This vertical shaft carries the yoke of a benchtop rate table, and all sizes run down from the yoke's underside, where a 50 mm socket 9 deep, eight M6 screws on 80 mm and a 6 mm dowel 40 off the axis receive it. Below come a bearing pair of 50 mm bore from 29 to 77 with an M50x1.5 nut under it, a keyed motor rotor of 42 bore from 91 to 117, a loose clamp sleeve to 135, an encoder hub of 35 bore to 146 and an M35x1.5 nut to 155; a 22 mm slip ring enters from below up to 92, driven by a 23 mm rubber bush between 84 and 90, and its 8 and 5 mm leads leave at the top. It sees 73 N m of bending at the upper bearing and 18 N m from the motor, indoors; 40 a year.

Everything is threaded on from below, so the diameters fall in that order: a 96 mm flange, a 58 neck as bearing shoulder, then 50, 42 and 35. I turn it from 42CrMo4 and grind the seats.

The shaft must also be a cable duct. A 38 mm bore comes down from the top and a 23 mm bore up from below. Between them I leave a neck of 18 mm, 7 mm long. The rubber bush stops against it, and the two leads, 13 mm side by side, pass through. At the upper bearing the 50/38 tube carries 73 N m at 9 MPa.

The 42 seat ends 1 mm short of the rotor's lower face, so the sleeve clamps the rotor and not the step. The key takes 18 / 0.021 = 860 N. The flange is 10 thick, tapped right through for M6, and a 5 mm spigot centres the yoke.

CAD program (OpenSCAD, mm):

```openscad
// Outer spindle. z runs up from the underside of the table's base: the yoke's underside is at z = 170, and the brief's sizes are 170 - z.
// Only BASE_Z and YOKE_Z are heights above the bench.

$fn = 96;
eps = 0.01;

LEAD_IN = 0.5;                  // chamfer on turned edges and on the mouths of seats
SLIP = 0.02;                    // locating fits; the play comes off the shaft
PRESS = 0.02;                   // a dowel's tight hole is reamed so much under, its other hole as much over
WINDING = 5;                    // end turns beyond a stator's stack
WINDING_GAP = 2;                // the air beyond them
BASE_Z = 57;
BAY_H = 83;
BIG_BEARING = [50, 80, 16];     // 7010 angular contact, ISO 15, a pair back to back
BIG_SHOULDERS = [58, 72];       // abutments of its inner and outer ring
BIG_LOW = 93;
BIG_SPACER = 16;
BIG_HIGH = BIG_LOW + BIG_BEARING[2] + BIG_SPACER;
BIG_TOP = BIG_HIGH + BIG_BEARING[2];
BIG_NUT = [50, 70, 11];         // KM10, ISO 2982
SPINDLE_FLANGE = [96, 10];
SPINDLE_SPIGOT = [50, 5];
SPINDLE_PCD = 80;
SPINDLE_DOWEL = [6, 16];
SPINDLE_SCREW = 6;
SPINDLE_BORE = 38;
OUTER_STATOR = [140, 91, 20];   // outside, bore, stack
OUTER_ROTOR = [42, 26];         // bore, length
CAN_TOP = BAY_H;
OUTER_STACK_Z = CAN_TOP - WINDING_GAP - WINDING - OUTER_STATOR[2];
OUTER_ROTOR_TOP = OUTER_STACK_Z + (OUTER_ROTOR[1] + OUTER_STATOR[2]) / 2;
CAN_LOW = 40;
YOKE_Z = 227;                   // underside
NUT = [35, 52, 9];              // KM7, ISO 2982
RELIEF = [3, 1.15];             // width, depth
TRUNNION_BORE = 23;
LEAD_BORE = 18;                 // beyond the shoulder that a slip ring's drive bush stops on
SEAT_U = 26;                    // the face that the encoder's housing is screwed to; this and the sizes of hub, slip ring and bush run down from OUTER_DATUM
HUB_END = 42;
SENSOR_END = HUB_END + NUT[2] + 1;
CUP_END = 58;
SLIP_RING_L = 70;               // 36 ways
BUSH_L = 6;                     // drive bush
BUSH_GAP = 2;                   // its distance from the capsule
BUSH_U = CUP_END - SLIP_RING_L - BUSH_GAP - BUSH_L;
KEY = [6, 6, 16];               // DIN 6885 A
KEY_DEPTH = 3.5;
OUTER_KEY_Z = OUTER_ROTOR_TOP - OUTER_ROTOR[1] / 2;
OUTER_DATUM = CAN_LOW + SEAT_U; // z that the encoder end's sizes run down from

SPINDLE_TOP = YOKE_Z - BASE_Z;
SPINDLE_LOW = OUTER_DATUM - SENSOR_END;
SPINDLE_STEP = OUTER_ROTOR_TOP - OUTER_ROTOR[1] + 1;  // the rotor overhangs its seat, so that the sleeve clamps it
SPINDLE_RELIEFS = [[BIG_NUT[0], BIG_LOW + 1 - RELIEF[0]],
                   [NUT[0], OUTER_DATUM - HUB_END + 1 - RELIEF[0]]];
SPINDLE_BUSH_Z = OUTER_DATUM - BUSH_U;

flange_z = SPINDLE_TOP - SPINDLE_FLANGE[1];
top = SPINDLE_TOP + SPINDLE_SPIGOT[1];


// Half section of one turned step; low and high chamfer its ends, or flare them if negative.
module step(d, start, end, low = 0, high = 0) {
    polygon([[0, start], [d / 2 - low, start], [d / 2, start + abs(low)],
             [d / 2, end - abs(high)], [d / 2 - high, end], [0, end]]);
}


module relief(d, start) {
    translate([d / 2 - RELIEF[1], start])
        square([RELIEF[1] + 0.5, RELIEF[0]]);
}


module half_section() {
    difference() {
        union() {
            step(NUT[0], SPINDLE_LOW, SPINDLE_STEP, low = LEAD_IN);
            step(OUTER_ROTOR[0], SPINDLE_STEP, OUTER_ROTOR_TOP, low = LEAD_IN);
            step(BIG_BEARING[0], OUTER_ROTOR_TOP, BIG_TOP, low = LEAD_IN);
            step(BIG_SHOULDERS[0], BIG_TOP, flange_z, low = LEAD_IN);
            step(SPINDLE_FLANGE[0], flange_z, SPINDLE_TOP, low = LEAD_IN, high = LEAD_IN);
            step(SPINDLE_SPIGOT[0] - SLIP, SPINDLE_TOP, top, high = LEAD_IN);
        }
        step(LEAD_BORE, SPINDLE_LOW - eps, top + eps);
        step(TRUNNION_BORE, SPINDLE_LOW - eps, SPINDLE_BUSH_Z, low = -LEAD_IN - eps);
        step(SPINDLE_BORE, BIG_LOW, top + eps, high = -LEAD_IN - eps);
        for (r = SPINDLE_RELIEFS)
            relief(r[0], r[1]);
    }
}


module keyseat(d, z) {
    translate([d / 2 - KEY_DEPTH, 0, z])
        rotate([0, 90, 0])
            hull()
                for (side = [-1, 1])
                    translate([side * (KEY[2] - KEY[0]) / 2, 0, 0])
                        cylinder(d = KEY[0], h = KEY_DEPTH + eps);
}


module flange_hole(d, angle) {
    rotate([0, 0, angle])
        translate([SPINDLE_PCD / 2, 0, flange_z - eps])
            cylinder(d = d, h = SPINDLE_FLANGE[1] + 2 * eps);
}


difference() {
    rotate_extrude()
        half_section();
    keyseat(OUTER_ROTOR[0], OUTER_KEY_Z);
    for (k = [0 : 7])
        flange_hole(SPINDLE_SCREW, 22.5 + 45 * k);
    flange_hole(SPINDLE_DOWEL[0] - PRESS, 0);
}
```
